Design the floor of a 172 kg scrubber's frame, 50 a year. Datum: centre line and y = 0, rear and left positive. Its underside lies 215 mm above wet ground, inside a skin 596 wide from y -458 to 448, with nose facets at 0, 15 and 30 degrees.

Welded to it: sills at x ±250; cross sills at y -280, -70 and 320; drive cheeks under it at x ±220, y -140 to 0; the brush deck's brackets at x ±34, against an edge at y -40; sonar lugs at x ±284, y 433; posts with 20 mm spigots at y -280 and 320; stops with 12 mm spigots at x ±50.4, y 300.3; castor legs 44 wide at x ±108, from y 333 back; a battery pan 335 x 177 at y -175.

Screwed to it: side panels, M5 at x ±281, y -240, 120 and 380; battery clamp, M5 at x ±186, y -165 and -185; spring anchors, M6 at x ±150, y 265; bumper, M5 at x ±115, y -375 and x ±203, y -333; water valve, M5 at x -32 and -56, y 240.

Passing through: 80 mm brush motors at x 112, y 101 and x -112, y 165, which shift 5 rearwards; a squeegee arm swinging behind y 340; two stair sensors' beams at x ±212, y 426 to 431; the vacuum motor's exhaust, 36 mm at x 58, y 262; cables at x 192, y -110 and x ±70, y -320.

This plate has to place the welded parts as well as carry them, so I laser-cut it from 4.76 mm S235 and let its cut-outs locate the posts, stops and castor legs. Spigot holes are 0.3 over size, and notches 45 wide and 3 deep place the castor legs. The sills, cross sills, drive cheeks, sonar lugs and battery pan have no cut-outs of their own, and the edge at y -40 doesn't place the deck's brackets sideways, so a welding jig must place all these.

The thickness gives an M5 thread six turns, so the clamp's screws and the M6 anchors need no nuts. The side panels', bumper's and water valve's screws pass through 5.5 holes.

The motors get a window from y -40 to 215, 340 wide at its front; the rearmost motor keeps about 5 mm at its closest. The rear is open from y 336 for the swinging arm. Under the battery pan an opening of 270 x 122 saves 1.2 kg and still leaves the pan a ledge of about 28 or more all round. These openings have 20 mm corners.

The outline follows the nose facets 5 mm inside the skin's outer face, so the panels never bear on its edge. Cables pass through 40 mm holes.

The model, in OpenSCAD:

```openscad
// Base plate. Its underside lies on z = 0.

$fn = 96;

SIDES = [1, -1];  // left, right
SKIN = 1.21;
PLATE = 4.76;
SILL_W = 25.4;
CLEAR_5 = 5.5;
RIVET_NUT_HEAD = 1;
CAGE_PLAY = 3;
HALF = 298;  // to the outside of a side panel
REAR = 448;
CORNER_Y = -354;
CORNER_ANGLE = 30;
CHEEK_ANGLE = 15;
CREASE_X = 158;
NOSE_X = 70;
CREASE_Y = CORNER_Y - (HALF - CREASE_X) * tan(CORNER_ANGLE);
NOSE_Y = CREASE_Y - (CREASE_X - NOSE_X) * tan(CHEEK_ANGLE);
PANEL_SCREW_X = 281;
PANEL_SCREW_YS = [-240, 120, 380];  // at the foot
BUMPER_R = 440;
BUMPER_NOSE_Y = -461;
BUMPER_CENTRE_Y = BUMPER_NOSE_Y + BUMPER_R;
BUMPER_SCREW_R = 372;
BUMPER_SCREW_ANGLES = [-33, -18, 18, 33];
BASE_INSET = 5;
FRONT_POST_Y = -280;
CAGE_REAR_Y = REAR - SKIN - RIVET_NUT_HEAD;
DECK_WINDOW = [170, -40, 215];  // half width, front, rear
WIDE_WINDOW = [226, 12];  // the window's half width and front behind the drive cheeks
YOKE_NOTCH_X = 226;
YOKE_NOTCH_Y = 336;
DRIVE_CABLE = [192, -110];  // on the left only: the battery leaves to the right
BUMPER_CABLE = [70, -320];
CABLE_HOLE = 40;
SWING_Y = 320;  // the squeegee's swing
CASTOR_X = 108;
LEG_W = 44;
LEG_DEPTH = 36;
POST_SPIGOT = 20;
SWING = 35;
TAIL_HALF = 20;
ANCHOR_Y = 265;
BASE_ANCHOR_X = 150;
SWING_STOP_D = 20;
SWING_STOP_REACH = 45;
SWING_STOP_SPIGOT = 12;
VACUUM = [163, 210];
HORN_OFFSET = 52;
HORN_L = 80;
ELBOW_R = 25;
EXHAUST_HOLE = 36;
VALVE_X = -44;
VALVE_Y = 240;
VALVE_PITCH = 24;
BATTERY_L = 330;
BATTERY_W = 172;
BATTERY_Y = -175;
CLAMP_SCREW_X = 186;
CLAMP_W = 40;

function polar(r, degrees, from = [0, 0]) = from + r * [cos(degrees), sin(degrees)];

// A point in plan, r from the centre of the bumper's arc and so many degrees left of the nose.
function on_bumper(r, degrees) = polar(r, degrees - 90, [0, BUMPER_CENTRE_Y]);

// Holes through the plate, each centred on its spot.
module holes(d, spots, depth = 24) {
    for (spot = spots)
        translate(spot) cylinder(d = d, h = depth, center = true);
}

// A flat face through these corners, all rounded by r.
module outline(corners, r) {
    offset(r = r) offset(delta = -r) polygon(corners);
}

module rounded_rectangle(size, r) {
    offset(r = r) square([size.x - 2 * r, size.y - 2 * r], center = true);
}

BUMPER_SCREWS = [for (a = BUMPER_SCREW_ANGLES) on_bumper(BUMPER_SCREW_R, a)];

// The corners of the nose in plan, inset from the skin's outside, from its right rear round to its left rear.
function nose_plan(inset, rear_y) =
    let (
        bends = [
            [[NOSE_X, NOSE_Y], 0, CHEEK_ANGLE],
            [[CREASE_X, CREASE_Y], CHEEK_ANGLE, CORNER_ANGLE],
            [[HALF, CORNER_Y], CORNER_ANGLE, 90]
        ],
        half = concat(
            [for (b = bends) polar(inset / cos((b[2] - b[1]) / 2), (b[1] + b[2]) / 2 + 90, b[0])],
            [[HALF - inset, rear_y]]
        )
    )
    concat([for (i = [len(half) - 1 : -1 : 0]) [-half[i].x, half[i].y]], half);

SWING_STOP = polar(SWING_STOP_REACH, SWING - 90, polar(TAIL_HALF + SWING_STOP_D / 2, SWING, [0, SWING_Y]));
CABLE_HOLES = concat([DRIVE_CABLE], [for (s = SIDES) [s * BUMPER_CABLE.x, BUMPER_CABLE.y]]);
CLAMP_SCREWS = [for (s = SIDES, i = SIDES) [s * CLAMP_SCREW_X, BATTERY_Y + i * CLAMP_W / 4]];
EXHAUST = [VACUUM.x - HORN_L - ELBOW_R, VACUUM.y + HORN_OFFSET];
LEG_Y = SWING_Y + SILL_W / 2;

module plate_plan() {
    front = DECK_WINDOW[1];
    rear = DECK_WINDOW[2];
    difference() {
        outline(nose_plan(BASE_INSET, CAGE_REAR_Y - CAGE_PLAY), 6);
        translate([0, (front + rear) / 2])
            rounded_rectangle([2 * DECK_WINDOW[0], rear - front], 20);
        translate([0, (WIDE_WINDOW[1] + rear) / 2])
            rounded_rectangle([2 * WIDE_WINDOW[0], rear - WIDE_WINDOW[1]], 20);
        translate([0, YOKE_NOTCH_Y + 100])
            rounded_rectangle([2 * YOKE_NOTCH_X, 200], 20);
        for (s = SIDES)
            translate([s * CASTOR_X - (LEG_W + 1) / 2, LEG_Y])
                square([LEG_W + 1, LEG_DEPTH]);  // they place the castor legs
        translate([0, BATTERY_Y])
            rounded_rectangle([BATTERY_L - 60, BATTERY_W - 50], 20);
    }
}

difference() {
    linear_extrude(PLATE) plate_plan();
    holes(CABLE_HOLE, CABLE_HOLES);
    holes(EXHAUST_HOLE, [EXHAUST]);
    holes(POST_SPIGOT + 0.3, [[0, FRONT_POST_Y], [0, SWING_Y]]);
    holes(CLEAR_5, BUMPER_SCREWS);
    holes(CLEAR_5, [for (s = SIDES, y = PANEL_SCREW_YS) [s * PANEL_SCREW_X, y]]);
    holes(CLEAR_5, [for (s = SIDES) [VALVE_X + s * VALVE_PITCH / 2, VALVE_Y]]);
    holes(5, CLAMP_SCREWS);
    holes(SWING_STOP_SPIGOT + 0.3, [for (s = SIDES) [s * SWING_STOP.x, SWING_STOP.y]]);
    holes(6, [for (s = SIDES) [s * BASE_ANCHOR_X, ANCHOR_Y]]);
}
```
